- Inside a drone's nose, three circuit boards and a radio need one support that also spreads their heat.
- Datum: centreline, height of the rail tops, at the M4 threads in the rails. Distances are forward and up.
- Rails: cross-shaped, 16 mm wide and high with a 7 mm wide top, 115 mm to each side, running fore and aft.
- Board backs are 20 mm forward.
- Large board: 260 × 66 mm, centre at −66 mm; M3 holes at 0 and ±125 mm across, heights −94 and −38 mm.
- Two cable bundles, 13 mm thick, come from behind to the large board's back, ±72 mm across, at −50 mm.
- Two small boards: 98 × 66 mm, centres ±52 mm across, 9 mm up; M3 holes 44 mm to either side of each centre, heights −19 and 24 mm.
- Radio: back face 10 mm forward, on the rear side; M3 screws ±36 mm across, 18 mm up.
- Space across the nose: 330 mm.
- Load: under 1 kg in all, at 1.8 g.
- 5,000 a year.

Sixteen screw points at set heights on one plate favour a casting: the bosses come with it, and only holes are machined. A380 also conducts heat away from the boards' screw points.

The plate is 268 × 145 mm and 2.2 mm thick. Fourteen bosses, 7.8 mm high, hold the boards off it so that soldered pins are free. Two shorter ones give the radio's screws enough thread from behind.

A rib, 2.4 mm wide and 4.8 mm high, crosses the plate between the large board and the small ones, where nothing is in its way. Four large windows behind the boards save mass; the lower two also let the large board's cables through and must stay open.

The rails pass through 18 mm wide openings. Above each, a tab 3.7 mm thick reaches 15 mm back along the rail's top and takes one M4 screw. The weight hangs from the tabs, so the screws only clamp.

CAD program (FreeCAD, mm):

```python
"""Board carrier. x runs across, z up and -y forward; the datum, at the rail tops and their M4 threads, is (0, -430, 30)."""

import math

import FreeCAD as App
import Part
from FreeCAD import Vector

DRAFT = 1
CLEAR = {2.5: 2.9, 3: 3.4, 4: 4.5, 5: 5.5, 6: 6.6, 8: 9}  # ISO 273 medium
RAIL_X = 115
RAIL_Z = 22
RAIL_W = 16
CARRIER_SCREW_Y = -430
CARRIER_Y, BOARD_Y = -440, -450
DISTRIBUTION_Z = -36
DISTRIBUTION_SCREWS = [(x, z) for x in (-125, 0, 125) for z in (-28, 28)]
MODULE_AT = (52, 39)
MODULE_SCREWS = [(-44, -28), (44, -28)]
COVER_SCREWS = [(-44, 15), (44, 15)]
RADIO_Z = 55
RADIO_SCREWS = [(-36, -7), (36, -7)]
Y = Vector(0, 1, 0)
Z = Vector(0, 0, 1)
BOTH = (1, -1)


def tan(angle):
    return math.tan(math.radians(angle))


def outline(points, y, radius=0, inset=0):
    """Wire at y: a counterclockwise polygon of (x, z), its corners rounded, moved inwards by the inset."""
    points = [Vector(x, y, z) for x, z in points]
    corners = []
    for before, here, after in zip(points[-1:] + points[:-1], points, points[1:] + points[:1]):
        a = (here - before).normalize()
        b = (after - here).normalize()
        sine = a.x * b.z - a.z * b.x  # negative at an inner corner
        half_turn = a.getAngle(b) / 2
        corner = here + (b - a) * (inset / sine)
        r = radius - inset * math.copysign(1, sine) if radius else 0
        t = r * math.tan(half_turn)
        middle = corner + (b - a).normalize() * (r / math.cos(half_turn) - r)
        corners.append((corner - a * t, middle, corner + b * t))
    edges = []
    for (start, middle, end), following in zip(corners, corners[1:] + corners[:1]):
        if radius:
            edges.append(Part.Arc(start, middle, end).toShape())
        edges.append(Part.LineSegment(end, following[0]).toShape())
    return Part.Wire(edges)


def window(u0, u1, v0, v1):
    """Points of a rectangle between limits."""
    u0, u1 = sorted((u0, u1))
    return [(u0, v0), (u1, v0), (u1, v1), (u0, v1)]


def pad(points, y, way, draft=0, radius=0):
    """Extrudes an outline from y by way along y, narrowing by the draft."""
    root = outline(points, y, radius)
    end = outline(points, y + way, radius, abs(way) * tan(draft))
    return Part.makeLoft([root, end], True, True)


def boss(at, along, d, height, draft=0):
    """A round boss of diameter d at its root."""
    return Part.makeCone(d / 2, d / 2 - height * tan(draft), height, Vector(*at), along)


def drill(part, holes):
    """Cuts machined holes, all of them through; threads are plain, at the major diameter."""
    return part.cut([Part.makeCylinder(d / 2, depth, Vector(*at), along) for at, along, d, depth in holes])


CARRIER_BOSSES = [(x, DISTRIBUTION_Z + z) for x, z in DISTRIBUTION_SCREWS] + [(s * MODULE_AT[0] + x, MODULE_AT[1] + z) for s in BOTH for x, z in MODULE_SCREWS + COVER_SCREWS]
CARRIER_HOLES = [*(((x, BOARD_Y, z), Y, 3, 11.5) for x, z in CARRIER_BOSSES), *(((s * RAIL_X, CARRIER_SCREW_Y, RAIL_Z + RAIL_W / 2 + 3.7), -Z, CLEAR[4], 5) for s in BOTH),
                 *(((x, CARRIER_Y, RADIO_Z + z), -Y, 3, 6.5) for x, z in RADIO_SCREWS)]


def carrier_casting():
    """The bulkhead that hangs on the nose rails and cools the boards."""
    half, seat = [(134, -71), (134, 44), (106, 50), (102, 74)], RAIL_Z + RAIL_W / 2
    plate = pad(half + [(-x, z) for x, z in half[::-1]], CARRIER_Y, -2.2, 3, 3)
    added, pockets = [], []
    for x, z in CARRIER_BOSSES:
        added.append(boss((x, CARRIER_Y - 2, z), -Y, 6.8, CARRIER_Y - 2 - BOARD_Y, 2))
    for x, z in RADIO_SCREWS:
        added.append(boss((x, CARRIER_Y - 2, RADIO_Z + z), -Y, 6.8, 3.2, 2))
    added.append(pad(window(-130, 130, 0, 2.4), CARRIER_Y - 2, -5, 3))
    for side in BOTH:
        added.append(pad(window(side * RAIL_X - 12, side * RAIL_X + 12, seat, seat + 3.7), CARRIER_Y, 15, DRAFT))
        for x0, x1, z0, z1 in ((RAIL_X - 9, RAIL_X + 9, seat - 18, seat + 0.05), (18, 86, 8, 36), (22, 116, -54, -8)):
            pockets.append(pad(window(side * x0, side * x1, z0, z1), CARRIER_Y, -3, -3, 2))
    return plate.multiFuse(added).removeSplitter().cut(pockets)


carrier = drill(carrier_casting(), CARRIER_HOLES).removeSplitter()

result = carrier
Part.show(result)
```
